This slide carries a trim saw's motor and lets the operator shift the saw 5 mm forward or 3 mm back, then lock it. With x from the saw's axis, y back from the motor's shaft shoulder and z from the deck, it runs at z = 112 on a cast iron pedestal's 60 degree dovetail, 90 mm wide and 16 mm high, from y = -15 to 255, with a parallel gib on the right, 10 mm wide measured level and so 8.6 mm thick, whose screw seats lie at x = 48, y = 10, 90, 140 and 215, z = 121. The IEC 90L motor stands at z = 152 on M8 screws at x = ±70, y = 56 and 181; a saw guard's back plate bolts on at y = -35 with M8 screws at x = ±68, z = 137; the feed nut has a 16 mm peg at y = 185, and a feed plate at y = 255 stops the backward travel. The motor weighs 15 kg and stalls at 16 N m; dust is everywhere, and 150 are made a year.

Ways and motor feet are 40 mm apart, which fixes the thickness. A plain block that size needs no pattern, so I saw it from cast iron bar, which slides well on iron, then mill and grind it.

It is 172 mm wide and 287 mm long, from the guard's plane at y = -35 to y = 252, so it meets the feed plate after exactly 3 mm. At least 262 mm of its length stays on the ways.

The dovetail groove is 17 mm deep, 1 mm clear of the ways' top, and leaves 23 mm of iron above. It is 10.3 mm wider on the right for the gib. The wall there is about 35 mm thick at screw height, which gives long M8 threads: three for setting screws and one, at y = 140, for a lock lever. A grease passage enters from the left at the same height. The motor's threads lie outside the groove, and the feed nut's peg is pressed into a 16 mm hole.

The part in build123d (millimetres):

```python
"""Saw carriage."""

import math
from build123d import *

DECK_Z = 535
BEAM_H = 188
RISER_H = 25
BEAM_Z = DECK_Z + RISER_H
BED_Z = BEAM_Z + BEAM_H
BLOCK_Z = (3, 36)
GREASE_DEPTH = 8
TABLE_T = 42
TABLE_Z = BED_Z + BLOCK_Z[1] + TABLE_T
SAW_MOTOR = dict(h=90, a=140, b=125, c=56, hole=10, foot=11, shaft=24, end=50, key=8, over_key=27, tap=8, d=174, length=283, top=134, box=96, box_turn=-90)
SAW_Z = TABLE_Z - 49
GUARD_Z = 35
GUARD_HOLES = ((-68, -105), (68, -105))
SAW_SET = (-5, 3)  # the slide's travel, forward and back
PEDESTAL_Y = (-15, 255)
PEDESTAL_H = 112
DOVETAIL_W = 90
DOVETAIL_H = 16
DOVETAIL_ANGLE = 60
GIB_ROOM = 10.3
CARRIAGE_W, CARRIAGE_TOP = 172, SAW_Z - SAW_MOTOR["h"] - DECK_Z
CARRIAGE_Y = (-GUARD_Z, PEDESTAL_Y[1] - SAW_SET[1])
GIB_SCREW_Y = (10, 90, 215)
GIB_LOCK_Y = 140
GIB_Z = PEDESTAL_H + 9
GIB_SEAT = 48
WAY_PLAY = 0.04
FEED_NUT_Y = 185
FEED_PEG = 16
PITCH = {4: 0.7, 5: 0.8, 6: 1, 8: 1.25, 10: 1.5, 12: 1.75, 16: 2}
BLIND = {"end stop": (10, 23), "stop box": (5, 11), "clip": (4, 10), "guide block": (6, 12), "guide rod": (8, 14), "damper": (8, 18), "magnet": (4, 16),
         "rail": (6, 15), "block": (8, 19), "lug": (6, 14), "rim": (6, 13), "eye": (10, 20), "gantry": (10, 16), "valve": (5, 12), "stud": (8, 18),
         "carrier": (8, 12), "lid": (6, 15), "bush": (5, 11), "feed plate": (8, 18), "saw motor": (8, 17), "guard": (8, 16), "cover": (6, 14), "stop cap": (6, 15), "stop bar": (6, 14)}
RIGHT = (1, 0, 0)
LEFT = (-1, 0, 0)
BACK = (0, 1, 0)
FRONT = (0, -1, 0)
DOWN = (0, 0, -1)
CUT = Mode.SUBTRACT
STANDING = (Align.CENTER, Align.CENTER, Align.MIN)


def span(size, middle=0):
    return middle - size / 2, middle + size / 2


def grid(xs, ys, zs):
    """Every point of these coordinates, each a number or several."""
    xs, ys, zs = (v if isinstance(v, (tuple, list)) else (v,) for v in (xs, ys, zs))
    return [(x, y, z) for x in xs for y in ys for z in zs]


def facing(point, way, across=None):
    """A place whose z points along way, and whose x along across."""
    return Plane(origin=point, z_dir=way, x_dir=across or (BACK if way[0] else RIGHT)).location


SAW_FEET = span(SAW_MOTOR["a"]), (SAW_MOTOR["c"], SAW_MOTOR["c"] + SAW_MOTOR["b"])


def block(xs, ys, zs, mode=Mode.ADD):
    with Locations((min(xs), min(ys), min(zs))):
        Box(*(abs(b - a) for a, b in (xs, ys, zs)), align=Align.MIN, mode=mode)


def bosses(points, way, d, length, mode=Mode.ADD):
    with Locations(*[facing(p, way) for p in points]):
        Cylinder(d / 2, length, align=STANDING, mode=mode)


def holes(points, way, d, depth):
    bosses(points, way, d, depth, CUT)


def tapped(points, way, d, depth, pitch=None):
    """Blind threads, their cores drilled two pitches deeper."""
    pitch = pitch or PITCH[d]
    holes(points, way, d, depth)
    holes(points, way, round(d - pitch, 1), depth + 2 * pitch)


def grease_way(point, way, length):
    """A nipple's thread, and the passage behind it."""
    holes([point], way, 6, GREASE_DEPTH)
    holes([point], way, 5, length)


def prism(plane, outline, amount, mode=Mode.ADD):
    with BuildSketch(plane) as sketch:
        Polygon(*outline, align=None)
    extrude(sketch.sketch, amount=amount, dir=plane.z_dir, mode=mode)


def dovetail_half(z):
    """Half the dovetail's width at z above the pedestal's ways."""
    return DOVETAIL_W / 2 - (DOVETAIL_H - z) / math.tan(math.radians(DOVETAIL_ANGLE))


def across_ways(y):
    return Plane((0, y, PEDESTAL_H), x_dir=RIGHT, z_dir=FRONT)


(front, back), roof = CARRIAGE_Y, DOVETAIL_H + 1
with BuildPart() as carriage:
    block(span(CARRIAGE_W), CARRIAGE_Y, (PEDESTAL_H, CARRIAGE_TOP))
    prism(across_ways(back), [(-dovetail_half(0) - WAY_PLAY, 0), (dovetail_half(0) + GIB_ROOM, 0),
                              (dovetail_half(roof) + GIB_ROOM, roof), (-dovetail_half(roof) - WAY_PLAY, roof)], back - front, CUT)
    holes(grid(CARRIAGE_W / 2, (*GIB_SCREW_Y, GIB_LOCK_Y), GIB_Z), LEFT, 8, CARRIAGE_W / 2 - GIB_SEAT)
    holes([(0, FEED_NUT_Y, CARRIAGE_TOP)], DOWN, FEED_PEG, CARRIAGE_TOP - PEDESTAL_H)
    holes(grid(*SAW_FEET, CARRIAGE_TOP), DOWN, *BLIND["saw motor"])  # IEC 90L base
    holes(grid(*SAW_FEET, CARRIAGE_TOP), DOWN, 6.8, CARRIAGE_TOP - PEDESTAL_H)
    tapped([(x, front, SAW_Z - DECK_Z + v) for x, v in GUARD_HOLES], BACK, *BLIND["guard"])
    grease_way((-CARRIAGE_W / 2, GIB_LOCK_Y, GIB_Z), RIGHT, CARRIAGE_W / 2)

result = carriage.part
```
